Outer housing of a desk-top security camera whose ball-shaped head tilts inside it. Millimetres: z from the shelf, pan axis x=y=0, tilt axis z 92.5 along y, lens towards −x.

Requirements
- Head: radius 41 about the tilt axis, 61 wide; the lens, its glass Ø9.4 and 39.2 from that axis, looks out from 37° below level to 83° above.
- All other contents lie within radius 41.65 above the tilt axis and a side widening 2° below it.
- Chassis: floor z 16.6 with 1.1 wide forks at 60/120/240/300°, r 39.5–43.5; four barbs, 10° wide, on the 45° diagonals, tips r 44.95 at z 13.
- Fixed base below: deck z 11, r 46.5; never rub on it.
- Head supports: notches 4.7 wide at (0, ±35.2), z 101.9–103.5; steady them.
- Light guide: 12×1.6, front, z 34.4.
- Speaker: rear, z 40, duct bore Ø24.4.
- A hand twists it with 2 N m. It comes off for repair.
- Limits: Ø105, height 150. 100,000 a year.

The housing has to look clean from outside, so nothing is screwed to it. It is white ABS, moulded 1.7 mm thick, with a dome of 43.5 mm radius and sides tapering 2 degrees. The head runs with 0.8 mm of gap.

The opening is about 60 mm wide, with one side profile across its whole width. Cavity and core shut on each other there without a slide. Its edge is rounded to 2.5 mm. The top sets CROWN_ANGLE at 55 degrees: with the head 83° up, the inner lip lies 6.4 mm from the lens axis and clears the glass, 4.7 mm in radius, by 1.7 mm. At 50 degrees the lip would lie 3.0 mm from the axis, cover the outer 1.7 mm of the glass and shade the top of the picture. Two slides form the status slit and 37 speaker holes of 2.2 mm.

Four ribs stand in the chassis' forks. They start only 5.1 mm above the rim, so the 0.5 mm seam depends on a short length. They also take the hand's twist: 2 N m at 43 mm is about 12 N each.

A groove 0.4 mm deep snaps over the barbs. The rim stretches by 0.4 / 44.6 = 0.9% to leave the core, so the groove needs no slide.

Two pegs hang from the dome into the supports' notches. They are cored 13 mm deep.

CAD program (CadQuery, mm):

```python
"""Shell."""

import math
import cadquery as cq

WALL = 1.6
PIN_DRAFT = 0.7
LEAD_IN = 0.3
TILT_Z = 92.5
DECK_Z = 11
BEARING_Z = 15
FLOOR_TOP = BEARING_Z + WALL
SKIRT_GAP = 0.4
DOME_R, SHELL_WALL, TAPER, SEAM = 43.5, 1.7, 2, 0.5
SHELL_Z = DECK_Z + SEAM
INSIDE_R = DOME_R - SHELL_WALL
OPENING_X, BROW_RISE, CROWN_ANGLE, CHIN_R, EDGE_R = 31.4, 2.5, 55, 90, 2.5  # the crown clears the lens at 83 degrees up
SLIT_W, SLIT_H, SLIT_Z = 12, 1.6, 34.4
GRILLE_D, GRILLE_PITCH, GRILLE_RINGS = 2.2, 3.6, 3
SEAT_RIB_R, SEAT_RIB_T, SEAT_RIB_ANGLES = 42.6, 0.9, (60, 120, 240, 300)  # they stand on the chassis and set the seam
SNAP_Z = 13
SNAP_DEPTH = 0.4
PEG_D = 4.4
PEG_Z = 100
APRON_Z = 44
CHEEK_FOOT_Y = 35.2
SPEAKER_X = 36
SPEAKER_Z = 40
PIN_SLOPE = math.tan(math.radians(PIN_DRAFT))


def polar(r, angle):
    return r * math.cos(math.radians(angle)), r * math.sin(math.radians(angle))


def side_r(dome, z):
    """Radius at height z of the tapered side that runs into a dome of that radius."""
    return dome / math.cos(math.radians(TAPER)) + (TILT_Z - z) * math.tan(math.radians(TAPER))


def capsule(dome, z):
    """The tapered, domed body from height z up."""
    r, rise = polar(dome, TAPER)
    mid_r, mid_rise = polar(dome, (90 + TAPER) / 2)
    return (
        cq.Workplane("XZ")
        .moveTo(0, z)
        .lineTo(side_r(dome, z), z)
        .lineTo(r, TILT_Z + rise)
        .threePointArc((mid_r, TILT_Z + mid_rise), (0, TILT_Z + dome))
        .close()
        .revolve(360, (0, 0), (0, 1))
    )


def cone(bottom_r, top_r, height, z):
    """A cone about z that stands on height z."""
    return cq.Workplane(obj=cq.Solid.makeCone(bottom_r, top_r, height, cq.Vector(0, 0, z)))


def post(d, tip, root):
    """A boss or a core pin: d across at its tip, drafted toward its root."""
    radii = (d / 2, d / 2 + abs(root - tip) * PIN_SLOPE)
    return cone(*(radii if tip < root else radii[::-1]), abs(root - tip), min(tip, root))


def snap_groove():
    """The shell's groove: a catch at 45 degrees that draws the shell down, and a long lead-in above."""
    r, root = side_r(INSIDE_R, SNAP_Z), SKIRT_GAP + 0.15
    return (
        cq.Workplane("XZ")
        .polyline([
            (r - root, SNAP_Z - SNAP_DEPTH - root),
            (r + SNAP_DEPTH, SNAP_Z),
            (r + SNAP_DEPTH, SNAP_Z + 0.5),
            (r - root, SNAP_Z + 2.6),
        ])
        .close()
        .revolve(360, (0, 0), (0, 1))
    )


PEGS = [(0, side * CHEEK_FOOT_Y) for side in (-1, 1)]


def opening():
    """The cut that makes the opening and its bevel, drawn in side view."""
    chin_x, chin_y = polar(CHIN_R, -45)
    chin_mid_x, chin_mid_y = polar(CHIN_R, -22.5)
    chin_center = -OPENING_X - CHIN_R
    brow_end = polar(OPENING_X, 180 - CROWN_ANGLE)
    crown_x, crown_y = polar(50, 90 - CROWN_ANGLE)
    return (
        cq.Workplane("XZ", origin=(0, 0, TILT_Z + BROW_RISE))
        .moveTo(chin_center + chin_x, chin_y)
        .threePointArc((chin_center + chin_mid_x, chin_mid_y), (-OPENING_X, 0))
        .threePointArc(polar(OPENING_X, 180 - CROWN_ANGLE / 2), brow_end)
        .lineTo(brow_end[0] + crown_x, brow_end[1] + crown_y)
        .lineTo(-60, 60)
        .lineTo(-60, chin_y)
        .close()
        .extrude(50, both=True)
    )


def make_cavity():
    cavity = capsule(INSIDE_R, SHELL_Z)

    # ribs that run out into the wall
    rib_height = TILT_Z - FLOOR_TOP
    grow = 2 * rib_height * math.tan(math.radians(0.5))
    rib = (
        cq.Workplane("XY", origin=(SEAT_RIB_R + 2, 0, FLOOR_TOP))
        .rect(4, SEAT_RIB_T)
        .workplane(offset=rib_height)
        .rect(4 + grow, SEAT_RIB_T + grow)
        .loft()
    )
    for angle in SEAT_RIB_ANGLES:
        cavity = cavity.cut(rib.rotate((0, 0, 0), (0, 0, 1), angle))

    # pegs hang from the dome and steady the head supports
    peg = post(PEG_D, PEG_Z, TILT_Z + DOME_R).faces("<Z").edges().chamfer(0.6)
    for x, y in PEGS:
        cavity = cavity.cut(peg.translate((x, y, 0)))
    return cavity


def make_shell():
    shell = capsule(DOME_R, SHELL_Z).cut(opening())
    shell = (
        shell.faces()
        .filter(lambda face: face.geomType() in ("CYLINDER", "PLANE") and face.Center().z > APRON_Z)
        .edges("not %LINE")
        .fillet(EDGE_R)
    )
    shell = shell.cut(make_cavity())

    peg_hole = post(PEG_D - 2.2, PEG_Z + 13, PEG_Z)
    for x, y in PEGS:
        shell = shell.cut(peg_hole.translate((x, y, 0)))

    shell = shell.cut(snap_groove())
    mouth_r = side_r(INSIDE_R, SHELL_Z + LEAD_IN)
    shell = shell.cut(cone(mouth_r + LEAD_IN, mouth_r, LEAD_IN, SHELL_Z))

    slit = cq.Workplane("YZ", origin=(-35, 0, SLIT_Z)).slot2D(SLIT_W, SLIT_H).extrude(-15)
    shell = shell.cut(slit)

    # speaker holes
    holes = [(0, 0)] + [
        polar(ring * GRILLE_PITCH, i * 60 / ring)
        for ring in range(1, GRILLE_RINGS + 1)
        for i in range(6 * ring)
    ]
    grille = (
        cq.Workplane("YZ", origin=(SPEAKER_X, 0, SPEAKER_Z))
        .pushPoints(holes)
        .circle(GRILLE_D / 2)
        .extrude(15)
    )
    return shell.cut(grille)


result = make_shell()
```
